Job: the coolant reservoir of a small chiller, which feeds a pump below it and must give the returning water time to lose its air.

Origin at the centre of the tank's underside. A lid, 120 x 60 mm with 12 mm corners, will be hot-plate welded on at z 64. Below you come 5 mm of insulation and a 1.5 mm shelf. Two silicone hoses of 6.4 mm bore start under the shelf, at z -8: suction at (46, -5) and return at (24, 9.5). A float switch with an M8 stem goes down through the floor at (-30, 0), sealed by an 8 x 2 O-ring under its 16 mm flange, with a nut outside.

It should hold 0.3 l or more of water with glycol, at 5 to 45 C. Up to 3 l/min comes back, sometimes full of bubbles. The tank is vented, so there's no pressure to speak of. 3,000 a year.

PP stands up to glycol and inhibitor and welds well to a lid of the same plastic. Injection moulding gives the spigots and inner features in one shot. The wall is 2.5 mm, the sides taper by 1 degree, and it holds about 0.36 l.

Both hose ports stand on 8 mm stubs, which clear the insulation and shelf, followed by 14 mm beaded spigots. Their bore is 4.6 mm at the tip and widens upward, so the core pin pulls out.

The return enters a standpipe 14 mm wide and 52 mm high. At 3 l/min the water leaves it at 50,000 / 154 = 325 mm/s, near the surface and well above the suction, so bubbles can rise out. A low vane beside the suction hinders a whirl that would draw air down.

For the switch, a raised rim 1.6 mm high surrounds the 8.4 mm hole. The flange seats on the rim, which squeezes the 2 mm O-ring by a fifth however hard the nut is tightened.

The part in FreeCAD (millimetres):

```python
"""Tank."""

import FreeCAD as App
import Part
from FreeCAD import Vector
from math import radians, tan

Z = Vector(0, 0, 1)
DRAFT = 1
BASE_Z = 4
BORE = 4.8
SHEET = 1.5
DECK = BASE_Z + SHEET
COUPLING_Y = 56.5
NECK_Y = 47
TANK_W = 120
TANK_L = 60
TANK_H = 64
TANK_WALL = 2.5
STUB_D, STUB_L, STANDPIPE_D, STANDPIPE_H = 8, 8, 14, 52
PUMP = Vector(46, 42, DECK)
RETURN_X = 24
FLOAT_X = -30
GLAND_H = 1.6
SPIGOT = 14


def rod(at, way, d, length, draft=0):
    """A pin, boss or hole that narrows along its way by the draft."""
    if draft:
        return Part.makeCone(d / 2, d / 2 - length * tan(radians(draft)), length, at, way)
    return Part.makeCylinder(d / 2, length, at, way)


def rounded_rectangle(at, w, h, r):
    x, y = w / 2 - r, h / 2 - r
    centres = [(x, y), (-x, y), (-x, -y), (x, -y)]
    arcs = [Part.makeCircle(r, at + Vector(cx, cy, 0), Z, 90 * i, 90 * i + 90) for i, (cx, cy) in enumerate(centres)]
    edges = []
    for arc, following in zip(arcs, arcs[1:] + arcs[:1]):
        edges += [arc, Part.makeLine(arc.Vertexes[-1].Point, following.Vertexes[0].Point)]
    return Part.Wire(edges)


def pad(at, w, h, r, length, draft):
    """A rounded rectangle that narrows downwards from its place by the draft."""
    less = length * tan(radians(draft))
    top = rounded_rectangle(at, w, h, r)
    bottom = rounded_rectangle(at - Vector(0, 0, length), w - 2 * less, h - 2 * less, r - less)
    return Part.makeLoft([top, bottom], True, True)


def spigot(at):
    """A beaded spigot for hose of 6.4 bore, without its own bore."""
    points = [(0, 1.5), (3.5, 1.5), (3.3, 4 - SPIGOT), (3.47, 3 - SPIGOT), (3.1, -SPIGOT), (0, -SPIGOT), (0, 1.5)]
    profile = Part.Face(Part.makePolygon([Vector(r, 0, z) for r, z in points]))
    return profile.revolve(Vector(0, 0, 0), Z, 360).translated(at)


TANK_PORTS = [(PUMP.x, PUMP.y - NECK_Y), (RETURN_X, COUPLING_Y - NECK_Y)]


def tank_room(depth):
    room = pad(Vector(0, 0, TANK_H), TANK_W - 2 * depth, TANK_L - 2 * depth, 12 - depth, TANK_H - depth, DRAFT)
    floor_edges = [e for e in room.Edges if e.CenterOfMass.z < depth + 0.01]
    return room.makeFillet(4 - depth, floor_edges)


tank = tank_room(0)
for x, y in TANK_PORTS:
    at = Vector(x, y, -STUB_L)
    tank = tank.fuse([rod(at, Z, STUB_D, STUB_L + 1, -DRAFT), spigot(at)])
tank = tank.cut(tank_room(TANK_WALL))

mouth = Vector(*TANK_PORTS[1], TANK_WALL + STANDPIPE_H)  # the return's standpipe vents the loop as it fills, and slows 3 l/min to 0.3 m/s
tank = tank.fuse(rod(mouth, -Z, STANDPIPE_D + 2.6, STANDPIPE_H + 1, -0.55))
tank = tank.cut(rod(mouth, -Z, STANDPIPE_D, STANDPIPE_H, 0.55))
tank = tank.fuse(pad(Vector(PUMP.x - 10, PUMP.y - NECK_Y, 20), 12, 1.3, 0.6, 19, -0.55))  # a vane against swirl at the suction
tank = tank.cut([rod(Vector(x, y, -STUB_L - SPIGOT), Z, BORE - 0.2, STUB_L + SPIGOT + TANK_WALL + 1, -0.55) for x, y in TANK_PORTS])

seat = Vector(FLOAT_X, 0, TANK_WALL)
tank = tank.fuse(rod(seat, Z, 17, GLAND_H, 3))  # the switch seats on this rim and squeezes its ring by a fifth
tank = tank.cut([rod(seat, Z, 13.2, GLAND_H, -3), rod(Vector(FLOAT_X, 0, 0), Z, 8.4, TANK_WALL)])

result = tank.removeSplitter()
Part.show(result)
```
